The base of a benchtop glue robot needs a lid that sheds drips and stands wiping with solvent. It must come off upward and then forward while the bridge posts stay in place.

Datum: centre of the base shell, x to the right seen from the front, y to the rear, depths from the lid's top. The shell is 473 wide and 477 deep before 0.07 of paint a side. Posts of 30 x 60 stand at (±219, 193); separate pieces close the corners behind them. Two carriage legs, 26.5 to 33.5 either side of the centre line, sweep from y = -184 to 210. With the table off, the dowels in their tops stand 20 above the lid. Between them lies a fixed strip, 50 wide, on M3 spacers at (±16.5, 13 ±215.5). Bars at x = ±79.5 and ledges on the side walls carry the lid. The shell's rear wall has M4 threads at x = ±150, 25 down. Front sockets begin 55 down. Only hands load it. Mains wiring runs beneath, so it needs an earth lead of its own, on an M4 stud under it at (128, 85). We need 200 a year.

Solvent and wiping settle the material: stainless steel 304, 1.21 mm thick, laser-cut, folded into four skirts, welded at the closed corners and brushed. The earth stud, M4 x 12 in stainless steel, is bought and welded to the underside by capacitor discharge, which leaves no mark on the face. The model does not show it, but no lid may be fitted without it and its lead.

Outside it measures 477 x 481 mm, which leaves 1.4 mm of play in all over the painted shell. The rear skirt is drawn onto the shell by its two screws, so the lid's own centre lies 0.8 mm ahead of the shell's. The skirts are 52 mm deep and end 3 mm above the front sockets.

The window is 70 x 422 mm. That gives each leg 1.5 mm at its outer side and 14 mm at the ends of its sweep. Four 3.4 mm holes just beyond the window take the strip's screws.

The posts decide how it comes off. Their notches clear them by 0.4 mm at the inner side and in front, and are open to the rear. Once the table and the strip are off, the lid therefore lifts and slides forward without touching the bridge. It must rise 80 mm first, which takes its rear skirt 8 mm clear over the legs' dowels. The earth lead starts at the shell's front and is 435 mm long; this way takes 355 mm of it at most, so it stays on until the lid is in front of the machine and its nut can be reached.

The model, in build123d:

```python
"""Deck. A stainless lid with four skirts, drawn face down. The origin is the middle of its own top, 0.8 ahead of the shell's centre; x runs to the left, y to the rear and z down. It lifts off and comes out between the posts, which opens the Y slide and the electrics from above."""

import math
from typing import NamedTuple
from build123d import *

SHEET = 1.21  # hoods, deck, the short cover and flags
COVER_SHEET = 2.28  # the two long covers
BEND_R = 1.6  # inner radius in the painted steel
DECK_R = 2.4  # inner radius in the stainless deck
SEAM = 0.2  # a folded corner closes to this gap, and is TIG welded and ground before brushing; the bead is not drawn
RELIEF = 0.4  # a bend stops this far short of a corner
PLATE_13 = 12.7
CLEARANCE = {3: 3.4, 4: 4.5, 5: 5.5, 6: 6.6, 8: 9}  # ISO 273, medium
FOOT_H = 10
SHELL_Y = 238.5
DECK_X, DECK_Y, DECK_Z = 238.5, 240.5, 120  # half width, half depth, top; it goes over the coated shell with 1.4 of play
DECK_BAND = 52  # height of the stainless band
DECK_SHIFT = SHELL_Y + SHEET - DECK_Y  # the rear skirt lies on the shell
DECK_WINDOW = (422, 70)  # length, width
DECK_SCREW_X, DECK_SCREW_Z = 150, 85  # in the rear skirt
POST_GAP = 0.4  # round each post in the deck
STANDOFF_H = 30  # from the bed to the deck
BED_Z = DECK_Z - SHEET - STANDOFF_H
POST_X, POST_Y = 219, 193  # middle of each tube
POST_W = 30
POST_D = 60
TABLE_Y = 13  # middle of the Y stroke
TABLE_BACK = 27  # the table's middle lies behind the carriage's, so that the needle reaches the front strip
Y_MOTOR_SEAT = 2.5  # the motor of the heavy table is sunk into the bed, close under its belt
COVER_SCREW_V = 16.5


class Rail(NamedTuple):
    """A miniature profile rail and its block, to the makers' common sizes."""
    size: int
    height: float
    waist: float
    pitch: float
    top: float  # of the block
    gap: float  # under the block
    block: tuple  # length, width, length of the steel
    holes: tuple  # along, across, thread depth
    grip: float  # of the block's screws in the carriage


RAIL_12 = Rail(12, 8, 10, 25, 13, 3, (34.7, 27, 21.7), (15, 20, 3.5), 5)


class Slide(NamedTuple):
    name: str
    frame: Location
    travel: float
    pose: float  # of the carriage, from mid-travel
    speed: float
    plate: float
    rail: Rail
    rail_length: float
    rails: list  # u and v of each rail's middle
    block_u: float
    pulley_u: float
    idler_u: float
    belt_v: float
    seat: float  # thickness of the plate at the motor
    lead_turn: float  # the motor is turned so that its leads point to their duct
    length: float  # of the carriage
    side: float  # its half width
    legs: tuple  # inside, outside, top
    buffer_v: list  # the heavy table has two buffers at each end
    buffer_d: float  # a crash at full speed and load presses it in by 1.8 at most; its washer lies 5.5 (Z: 2.5) behind its face
    dowel_u: tuple  # two dowels in one leg locate what the carriage carries
    cover: tuple  # length, width, screws from the middle, thickness
    cover_w: float  # the cover's underside


def facing(at, normal, x=None):
    """A place on a face, with z pointing out of it."""
    return Location(Plane(at, x_dir=x, z_dir=normal))


Y_SLIDE = Slide(
    "Y", facing((0, TABLE_Y, BED_Z), (0, 0, 1), (0, 1, 0)), travel=300, pose=1.5 - TABLE_BACK, speed=300,
    plate=PLATE_13, rail=RAIL_12, rail_length=420, rails=[(0, -48), (0, 48)], block_u=27,
    pulley_u=181.5, idler_u=-181.5, belt_v=0, seat=Y_MOTOR_SEAT, lead_turn=180, length=90, side=68, buffer_v=[-34, 34], buffer_d=20, dowel_u=(-39, 39),
    legs=(26.5, 33.5, 48.5), cover=(440, 50, 215.5, COVER_SHEET), cover_w=STANDOFF_H + SHEET)
DOWN = (Align.CENTER, Align.CENTER, Align.MAX)
SIDES = (-1, 1)


def four(a, b, at=(0, 0)):
    """The corners of a rectangle a x b."""
    return [(at[0] + i * a / 2, at[1] + j * b / 2) for i in SIDES for j in SIDES]


def cover_holes(s):
    return four(2 * s.cover[2], 2 * COVER_SCREW_V)


DECK_REAR_HALF = POST_X - POST_W / 2 - POST_GAP


def rect(x0, x1, y0, y1, r=0, mode=Mode.ADD):
    with Locations(((x0 + x1) / 2, (y0 + y1) / 2)):
        if r:
            RectangleRounded(abs(x1 - x0), abs(y1 - y0), r, mode=mode)
        else:
            Rectangle(abs(x1 - x0), abs(y1 - y0), mode=mode)


def box(x0, x1, y0, y1, z0, z1, mode=Mode.ADD):
    with Locations(((x0 + x1) / 2, (y0 + y1) / 2, (z0 + z1) / 2)):
        Box(abs(x1 - x0), abs(y1 - y0), abs(z1 - z0), mode=mode)


def drilled(places, d, depth):
    with Locations(*places):
        Cylinder(d / 2, depth, align=DOWN, mode=Mode.SUBTRACT)


def setback(angle, t=SHEET, r=BEND_R):
    """From a folded corner's outer edge back to where its bend begins."""
    return (r + t) * math.tan(math.radians(angle / 2))


def edge(turn, distance):
    """An edge of a sheet's base face: x along it, y outward."""
    return Rot(0, 0, turn) * Pos(0, distance)


def flange(start, angle, rows, t=SHEET, r=BEND_R):
    """Folds a flange up from an edge. Each row is (from, to, reach); the first spans the bend. Gives the far edge."""
    pivot = Pos(0, 0, r + t)
    with BuildSketch(start * Rot(90, 0, 0)) as section:
        rect(rows[0][0], rows[0][1], 0, t)
    revolve(section.sketch.faces(), Axis((start * pivot).position, Plane(start).x_dir), angle)
    face = start * pivot * Rot(angle, 0, 0) * pivot.inverse()
    corners = [(b, y) for _, b, y in rows] + [(a, y) for a, _, y in reversed(rows)]
    with BuildSketch(face) as outline:
        Polygon(*dict.fromkeys(corners), align=None)
    extrude(outline.sketch, t)
    return face * Pos(0, rows[-1][2])


def even(*rows):
    """Rows of a symmetric flange, from half widths and reaches."""
    return [(-half, half, reach) for half, reach in rows]


back = setback(90, r=DECK_R)
x, y, inside = DECK_X - back, DECK_Y - back, DECK_Y - SHEET - SEAM
with BuildPart() as deck:
    with BuildSketch():
        Rectangle(2 * x, 2 * y)
        with Locations((0, TABLE_Y - DECK_SHIFT)):
            RectangleRounded(DECK_WINDOW[1], DECK_WINDOW[0], 1, mode=Mode.SUBTRACT)
            with Locations(*[(v, u) for u, v in cover_holes(Y_SLIDE)]):
                Circle(CLEARANCE[3] / 2, mode=Mode.SUBTRACT)
    extrude(amount=SHEET)
    for turn in (0, 180):
        flange(edge(turn, y), 90, even((x - RELIEF, 0), (DECK_X, 0), (DECK_X, DECK_BAND - back)), r=DECK_R)
        flange(edge(turn + 90, x), 90, even((y - RELIEF, 0), (inside, 0), (inside, DECK_BAND - back)), r=DECK_R)
    for k in SIDES:  # the posts' notches run through the side bends and are open to the rear
        box(k * DECK_REAR_HALF, k * DECK_X, POST_Y - POST_D / 2 - POST_GAP - DECK_SHIFT, DECK_Y, 0, back, Mode.SUBTRACT)
        box(k * DECK_REAR_HALF, k * DECK_X, inside, DECK_Y, 0, DECK_BAND, Mode.SUBTRACT)
    drilled([facing((k * DECK_SCREW_X, DECK_Y, DECK_Z - FOOT_H - DECK_SCREW_Z), (0, 1, 0)) for k in SIDES], CLEARANCE[4], SHEET)

result = deck.part
```
